In a mini servo's gear train, the first reduction needs a wheel that takes 2.3 N at its teeth from an 8-tooth motor pinion (module 0.3, 20 degrees, shifted by +0.5) on an axis 7.05 mm away, and turns at about 6,000 rpm in grease. With heights from the deck below, it is carried by a second pinion's 2.22 mm spigot, which ends at 0.1 mm and has its shoulder at 0.9 mm; the spigot's end, and not the wheel, must rub on the bush underneath. The gear can rise by 0.2 mm, another wheel turns above it from 1.35 mm up, a 4.85 mm shaft stands 8.8 mm away on the side opposite the motor, and the yearly need is 30,000.

A centre distance of 7.05 mm at module 0.3 makes 47 teeth in all, so the wheel has 39. It takes a shift of −0.5 against the pinion's +0.5. Its outside is then 12.0 mm, which passes the neighbouring shaft by just under 0.4 mm.

The spigot is 0.8 mm long and has to stand out below, so the wheel is 0.7 mm thick. That is enough: 2.3 N over 0.7 mm at module 0.3, with a form factor of 0.3, gives about 37 MPa. Free-cutting brass bears it easily, and can be turned and hobbed fast from bar.

The wheel is a plain disc without a hub. Its 2.2 mm bore gives 0.02 mm of press on the spigot, and a 0.1 mm countersink on the upper face leads the spigot in. At its highest the wheel still passes the one above by 0.25 mm.

CAD program (CadQuery, mm):

```python
"""First wheel. z = 0 is its lower face, 0.2 mm above the deck."""

import cadquery as cq
from math import acos, cos, degrees, pi, radians, sin, tan

FIRST_WHEEL = dict(module=0.3, teeth=39, shift=-0.5, outside=12.0, backlash=0.025)
PRESSURE_ANGLE = 20
LEAD_IN = 0.1
FIRST_WHEEL_B = 0.7
FIRST_SEAT_D = 2.2


def polar(radius, angle):
    return radius * cos(radians(angle)), radius * sin(radians(angle))


def toothed(module, teeth, shift, outside, backlash):
    """The outline of an involute gear, with a tooth on +X."""
    pitch, alpha = module * teeth / 2, radians(PRESSURE_ANGLE)
    base, tip = pitch * cos(alpha), outside / 2
    root = pitch - module * (1.25 - shift)
    start = max(base, root)
    middle = (start + tip) / 2
    thickness = module * (pi / 2 + 2 * shift * tan(alpha)) - backlash

    def half_angle(radius):
        roll = acos(min(base / radius, 1))
        return degrees(thickness / (2 * pitch) + tan(alpha) - alpha - tan(roll) + roll)

    step = 360 / teeth
    outline = cq.Workplane("XY").moveTo(*polar(root, -half_angle(start)))
    for k in range(teeth):
        a = k * step
        if root < start:
            outline = outline.lineTo(*polar(start, a - half_angle(start)))
        outline = (
            outline
            .threePointArc(polar(middle, a - half_angle(middle)), polar(tip, a - half_angle(tip)))
            .threePointArc(polar(tip, a), polar(tip, a + half_angle(tip)))
            .threePointArc(polar(middle, a + half_angle(middle)), polar(start, a + half_angle(start)))
        )
        if root < start:
            outline = outline.lineTo(*polar(root, a + half_angle(start)))
        outline = outline.threePointArc(
            polar(root, a + step / 2), polar(root, a + step - half_angle(start))
        )
    return outline.close()


face_width = FIRST_WHEEL_B
seat_d = FIRST_SEAT_D

result = (
    toothed(**FIRST_WHEEL)
    .extrude(face_width)
    .faces(">Z")
    .workplane(origin=(0, 0, face_width))
    .cskHole(seat_d, seat_d + 2 * LEAD_IN, 90)
)
```
